A micro servo on the wearer's finger raises a soft pad by at least 15 mm in 150 degrees of turn, through this gear and a rack. Seen from the shoulder of the servo's output, the shaft has a 20-tooth spline, 4.8 mm across and 2.8 mm long, with an M2.5 thread in its end; the rack is 5 mm thick, starts level with the shoulder, and has teeth of module 0.6 and 20 degrees with its pitch line 6 mm from the shaft's axis and the datum line they are cut about 6.2 mm from it. The drive's current is limited, so the torque can't stay above 0.19 N·m, but a capacitor behind the limiter can feed short bursts of up to the servo's full 0.30 N·m; the gear should be light and cheap, and five a year will do.

A 6 mm pitch radius and module 0.6 make 20 teeth, and 150 degrees give 15.7 mm. The worst lasting load is 0.19 N·m / 6 mm = 32 N, and the worst burst 0.30 N·m / 6 mm = 50 N.

I use 5 mm aluminium sheet, 6082-T6, as thick as the rack: light, cheap and stiff. The profile is shifted outward by a third of a module, to 13.6 mm across, which thickens the roots to 1.1 mm. The stress there is 6 x 32 x 1.35 / (5 x 1.1²) = 43 MPa under the lasting load. A burst makes it 6 x 50 x 1.35 / (5 x 1.1²) = 67 MPa. The aluminium yields at about 250 MPa, so it bears both, with room for the notch at the root. Cast acrylic would make the gear 0.6 g instead of 1.3 g, but it breaks at about 70 MPa. That is enough for the lasting load only, and only because the torque is limited; a burst would leave a brittle tooth nothing for the notch.

A fibre laser, which can cut aluminium this thick, cuts a plain disc. The bore is reamed and the spline broached, and the teeth are hobbed last with the blank on a spline, so they run true to the shaft.

A seat 6.2 mm wide and 2 mm deep takes washer and screw head. It leaves a 3 mm hub, 0.2 mm longer than the spline, so the screw clamps the gear and not the shaft's end.

The part in CadQuery (millimetres):

```python
"""Lift pinion, of 5 mm aluminium sheet, 6082-T6."""

from math import acos, cos, pi, radians, sin, tan
import cadquery as cq

PRESSURE_ANGLE = 20
MICRO_SPLINE, MICRO_SPLINE_ROOT, MICRO_SPLINE_TEETH = 4.8, 4.3, 20
LIFT_MODULE, LIFT_TEETH, LIFT_OUTSIDE, LIFT_FACE = 0.6, 20, 13.6, 5
LIFT_SHIFT = (LIFT_OUTSIDE / LIFT_MODULE - LIFT_TEETH - 2) / 2
LIFT_BACKLASH = 0.06  # on each of the pair
SPLINE_PLAY, SPLINE_MOUTH = 0.04, 4.9  # of the broached spline, and across its lead-in
WASHER_SEAT_D, WASHER_SEAT_DEPTH = 6.2, 2


def polar(radius, angle):
    return radius * cos(angle), radius * sin(angle)


def serration(outside, root, teeth):
    return [polar((root if k % 2 else outside) / 2, k * pi / teeth) for k in range(2 * teeth)]


def gear_outline(module, teeth, shift, backlash):
    """An involute spur gear with a tooth on +x."""
    alpha, pitch = radians(PRESSURE_ANGLE), module * teeth / 2
    base, tip, root = pitch * cos(alpha), pitch + module * (1 + shift), pitch - module * (1.25 - shift)
    thick = module * (pi / 2 + 2 * shift * tan(alpha)) - backlash
    half = lambda r: thick / (2 * pitch) + tan(alpha) - alpha - tan(acos(min(base / r, 1))) + acos(min(base / r, 1))
    start = max(base, root)
    radii = [start + (tip - start) * (k / 5) ** 1.5 for k in range(6)]
    outline = cq.Workplane("XY").moveTo(*polar(root, -half(root)))
    for k in range(teeth):
        mid, step = 2 * pi * k / teeth, 2 * pi / teeth
        rising = [polar(r, mid - half(r)) for r in radii]
        falling = [polar(r, mid + half(r)) for r in reversed(radii)]
        if root < base:
            outline = outline.lineTo(*rising[0])
        outline = (
            outline.spline(rising[1:], includeCurrent=True)
            .threePointArc(polar(tip, mid), falling[0])
            .spline(falling[1:], includeCurrent=True)
        )
        if root < base:
            outline = outline.lineTo(*polar(root, mid + half(root)))
        outline = outline.threePointArc(polar(root, mid + step / 2), polar(root, mid + step - half(root)))
    return outline.close()


PINION_SPLINE = serration(MICRO_SPLINE + SPLINE_PLAY, MICRO_SPLINE_ROOT + SPLINE_PLAY, MICRO_SPLINE_TEETH)

# the micro servo's 20-tooth spline
spline = cq.Workplane("XY").polyline(PINION_SPLINE).close().extrude(LIFT_FACE)
lead_in = cq.Workplane(obj=cq.Solid.makeCone(SPLINE_MOUTH / 2, 0, SPLINE_MOUTH / 2))
washer_seat = (
    cq.Workplane("XY")
    .workplane(offset=LIFT_FACE)
    .circle(WASHER_SEAT_D / 2)
    .extrude(-WASHER_SEAT_DEPTH)
)

result = (
    gear_outline(LIFT_MODULE, LIFT_TEETH, LIFT_SHIFT, LIFT_BACKLASH)
    .extrude(LIFT_FACE)
    .cut(spline)
    .cut(lead_in)
    .cut(washer_seat)
)
```
